- Drives the sideways tilt of a small walking robot's hips and ankles from a servo.
- Servo output: standard 15-tooth spline, 4.0 across, 3.0 long, tapped M2 in its end. Distances below run outward along its axis from the case's face, where the spline's root lies.
- Mating gear: a steel sector of a 26-tooth gear, module 0.75, 20° pressure angle, shift -0.3. Its centre is 15 mm away and its teeth span 0.3 to 3.8 mm. They taper by 0.6° a side, thinner at the outer end.
- Beside the servo, a wall lies 4 mm from the output's axis, on the side away from the sector.
- Ratio 1.86:1; the joint tilts up to 20° each way.
- Torque 0.45 N m at stall, often reached when children force a leg.
- Greased once, indoors.
- 12,000 a year.

A 15 mm centre distance and a ratio of 1.86 leave 14 teeth of module 0.75. So few would be weak at the root, and a shift of +0.3 thickens them and matches the sector's -0.3.

The joint's 20° turns the pinion by only 37° each way, 74° in all. Three teeth span 77° and would leave nothing for one pair to take over from the next. Four span 103°, so four are made. The rest is a plain half hub of 3.4 mm radius, which saves room beside the servo.

At stall the teeth carry 0.45 / 0.00525 = 86 N, with about 880 MPa of contact stress on a 3.5 mm face. That needs 420 stainless, hardened through to 50 HRC.

Metal injection moulding forms teeth and blind splined bore together, which suits 12,000 a year. The teeth taper by 0.6° for release, thicker at the outer end. This is opposite to the sector, so the flanks still touch over their whole width. A 0.8 mm floor takes the screw.

CAD program (FreeCAD, mm):

```python
"""Roll pinion."""

import math

import FreeCAD as App
import Part
from FreeCAD import Vector

DRAFT = 0.6  # degrees a side, on teeth and hub
GAP = 0.3  # between the servo's case and the pinion
SPLINE_D, SPLINE_ROOT, SPLINE_TEETH, SPLINE_L = 4.0, 3.4, 15, 3.0  # standard 15-tooth servo spline, tapped M2
HORN_T = 3.6
HORN_OUT = GAP + HORN_T  # just past the pinion's outer end, for cutting the screw's hole
YOKE_IN = 7.0
YOKE_OUT = 10.5
MODULE = 0.75
PINION_TEETH = 14
TOOTH_SHIFT = 0.3
ROOT_R = 0.25
BACKLASH = 0.08


def slope(degrees):
    return math.tan(math.radians(degrees))


def turned(x, z, degrees):
    c, s = math.cos(math.radians(degrees)), math.sin(math.radians(degrees))
    return x * c - z * s, x * s + z * c


def grown(points, by):
    """A closed run of points in the YZ plane, each moved outward."""
    run = [Vector(0, p[0], p[1]) for p in points]
    hand = math.copysign(1, sum(a.cross(b).x for a, b in zip(run, run[1:] + run[:1])))
    out = []
    for a, b, c in zip(run[-1:] + run[:-1], run, run[1:] + run[:1]):
        m, n = (Vector(0, d.z, -d.y).normalize() * hand for d in (b - a, c - b))
        out.append(b + (m + n) * (by / (1 + m.dot(n))))
    return out


def contour(outline, x, grow=0.0):
    """A closed wire in the side view's plane, at x. The outline lists corners (y, z) or (y, z, radius); a list among them is a spline from corner to corner."""
    flat = [(p, isinstance(item, list)) for item in outline for p in (item if isinstance(item, list) else [item])]
    points = [p + Vector(x, 0, 0) for p in grown([p for p, _ in flat], grow)]
    count = len(points)
    corners = [k for k, (_, smooth) in enumerate(flat) if not smooth]

    # where the outline reaches and leaves each corner, and the arc between
    reach, leave, arcs = {}, {}, {}
    for k in corners:
        corner = points[k]
        reach[k] = leave[k] = corner
        radius = flat[k][0][2] if len(flat[k][0]) > 2 else 0
        if radius:
            u = (points[k - 1] - corner).normalize()
            v = (points[(k + 1) % count] - corner).normalize()
            half = u.getAngle(v) / 2
            reach[k] = corner + u * (radius / math.tan(half))
            leave[k] = corner + v * (radius / math.tan(half))
            middle = corner + (u + v).normalize() * (radius / math.sin(half) - radius)
            arcs[k] = Part.Arc(reach[k], middle, leave[k]).toShape()

    edges = []
    for a, b in zip(corners, corners[1:] + [corners[0] + count]):
        run = [leave[a]] + (points + points)[a + 1:b] + [reach[b % count]]
        if len(run) == 2:
            edges.append(Part.LineSegment(*run).toShape())
        else:
            curve = Part.BSplineCurve()
            curve.interpolate(run)
            edges.append(curve.toShape())
        if b % count in arcs:
            edges.append(arcs[b % count])
    return Part.Wire(edges)


def involute_sector(teeth, count, towards, shift):
    """Corners and flanks of count neighbouring teeth, centred on the direction towards (degrees from +y), counterclockwise."""
    pitch, alpha = MODULE * teeth / 2, math.radians(20)
    base, root, tip = pitch * math.cos(alpha), pitch + (shift - 1.25) * MODULE, pitch + (shift + 1) * MODULE

    def involute(r):
        a = math.acos(min(base / r, 1))
        return math.tan(a) - a

    def half(r):
        return math.degrees(((math.pi + 4 * shift * math.tan(alpha)) * MODULE - BACKLASH) / 4 / pitch + involute(pitch) - involute(r))

    radii, outline = [root, base, (base + pitch) / 2, pitch, (pitch + tip) / 2, tip], []
    for k in range(count):
        middle = towards + (k - (count - 1) / 2) * 360 / teeth
        up, down = ([turned(r, 0, middle + way * half(r)) for r in radii] for way in (-1, 1))
        outline += [(*up[0], ROOT_R * (k > 0)), up[1], up[2:-1], up[-1], down[-1], down[-2:1:-1], down[1], (*down[0], ROOT_R * (k < count - 1))]
    return outline


def gear(outline, wide, narrow):
    """Teeth that have their size at mid face. Pinion and sector narrow opposite ways, so their flanks lie together over the whole width."""
    grow = slope(DRAFT) * abs(narrow - wide) / 2
    return Part.makeLoft([contour(outline, wide, grow), contour(outline, narrow, -grow)], True, True)


def spline_outline(play=0.0):
    return [turned((SPLINE_D, SPLINE_D, SPLINE_ROOT, SPLINE_ROOT)[k % 4] / 2 + play, 0, (k // 4 + (0, 0.2, 0.5, 0.7)[k % 4]) * 360 / SPLINE_TEETH) for k in range(4 * SPLINE_TEETH)]


def spline_socket():
    """The blind splined bore and the screw's hole, as the pinion sits on its servo."""
    bore = Part.Face(contour(spline_outline(0.02), -SPLINE_L)).extrude(Vector(SPLINE_L, 0, 0))
    hole = Part.makeCylinder(2.2 / 2, HORN_OUT + 1, Vector(0, 0, 0), Vector(-1, 0, 0))
    return bore, hole


def make_roll_pinion():
    """Four teeth of fourteen: the servo turns it 37 degrees each way. They point to +z. The servo case's face is at x = 0, and outward is -x."""
    teeth, hub = involute_sector(PINION_TEETH, 4, 90, TOOTH_SHIFT), 3.4
    pinion = gear([*teeth, turned(hub, 0, 180), [turned(hub, 0, a) for a in range(210, 331, 30)], (hub, 0)], -GAP - YOKE_OUT + YOKE_IN, -GAP)
    for tool in spline_socket():
        pinion = pinion.cut(tool)
    return pinion


result = make_roll_pinion()
Part.show(result)
```
